- Insulates one end of a stator tooth and holds the coil's end turns in place. Both ends of twelve teeth have one: 72,000 a year.
- Datum: the motor's axis on the stack's end face; y along the tooth, z away from the stack.
- Tooth: 7 mm wide, wound from y = 27.2 to 39.5. It has a 2.5 mm hole at y = 41.3.
- Slot liners stand 3 mm out of the stack along the tooth's sides.
- Coil: 0.9 mm wire, built up 5.5 mm thick over the end, wound under tension by a needle.
- A ring-shaped circuit board rests at z = 13.5 on the caps of one end, with a 2.4 mm hole at y = 40.7 over each.
- Keep outside the 51 mm stator bore and inside the housing's 87 mm bore.
- The winding is on a 750 V supply and is later dipped in resin.

The wire must turn over the tooth's end without touching steel, and must not slip off inward or outward. That asks for a saddle between two cheeks, in an insulating plastic stiff enough for the wire's pull. PBT with 30 % glass, moulded, suits 72,000 a year.

The saddle is as wide as the tooth and 4.5 mm high, so the liners' 3 mm ends lap over its sides. Its upper edges have a 1.5 mm radius for the wire. The coil tops out at 4.5 + 5.5 = 10 mm, below the 13.5 mm cheeks, which carry the board.

The inner cheek is 1.4 mm thick and starts at y = 25.8, just outside the bore. The outer one is 3 mm thick and 17 mm wide; its corners reach a radius of 43.3 mm, inside the 43.5 available.

A 2.4 mm peg locates the cap, and a 2 mm post locates the board. The mould parts at the face on the stack, with the peg on one side and the rest on the other; the cheeks have 0.6° of draft.

The model, in build123d:

```python
"""Tooth cap. Carries the end turns over the tooth's edge, between two cheeks; the slot liners lap over its sides."""

import math
from build123d import *

TOOTH_W = 7
SHOE_TOP = 27.2
YOKE_FLAT = 39.5
PEG_D, PEG_L, PEG_AT = 2.5, 2, 41.3
SADDLE_H, CHEEK_H, CHEEK_T, INNER_CHEEK_W, OUTER_CHEEK_W, OUTER_CHEEK_T = 4.5, 13.5, 1.4, 11, 17, 3
POST_D = 2
POST_L = 2.5
POST_AT = 40.7


def level(z):
    return Plane.XY.offset(z)


def plate(width, length, radius, z=0, at=(0, 0)):
    with BuildSketch(level(z)) as sketch:
        with Locations(at):
            RectangleRounded(width, length, radius)
    return sketch.sketch


def discs(diameter, places, z=0):
    with BuildSketch(level(z)) as sketch:
        with Locations(*places):
            Circle(diameter / 2)
    return sketch.sketch


def rounded(corners, plane=Plane.XY):
    """An outline of (x, y) or (x, y, radius) corners."""
    with BuildSketch(plane) as sketch:
        Polygon(*[c[:2] for c in corners], align=None)
        for corner in corners:
            if len(corner) > 2:
                fillet(sketch.vertices().sort_by_distance((*corner[:2], 0))[0], corner[2])
    return sketch.sketch


def drafted(sketch, height, angle, mode=Mode.ADD):
    """Extrudes along z, up or down by the sign of height, narrowing by the draft angle."""
    neutral = Plane(sketch.faces()[0].center(), z_dir=(0, 0, math.copysign(1, height)))
    prisms = [Solid.extrude(face, (0, 0, height)) for face in sketch.faces()]
    add([prism.draft([f for f in prism.faces() if abs(f.normal_at().Z) < 0.5], neutral, angle) for prism in prisms], mode=mode)


inner, outer, half = SHOE_TOP, YOKE_FLAT, TOOTH_W / 2
with BuildPart() as cap:
    drafted(plate(INNER_CHEEK_W, CHEEK_T, 0.3, 0, (0, inner - CHEEK_T / 2)), CHEEK_H, 0.6)
    drafted(plate(OUTER_CHEEK_W, OUTER_CHEEK_T, 0.5, 0, (0, outer + OUTER_CHEEK_T / 2)), CHEEK_H, 0.6)
    extrude(rounded([(-half, 0), (half, 0), (half - 0.05, SADDLE_H, 1.5), (0.05 - half, SADDLE_H, 1.5)], Plane.XZ.offset(-inner + CHEEK_T / 2)), -(outer - inner + CHEEK_T))
    extrude(discs(PEG_D - 0.1, [(0, PEG_AT)]), -PEG_L)
    extrude(discs(POST_D, [(0, POST_AT)], CHEEK_H), POST_L)

result = cap.part
```
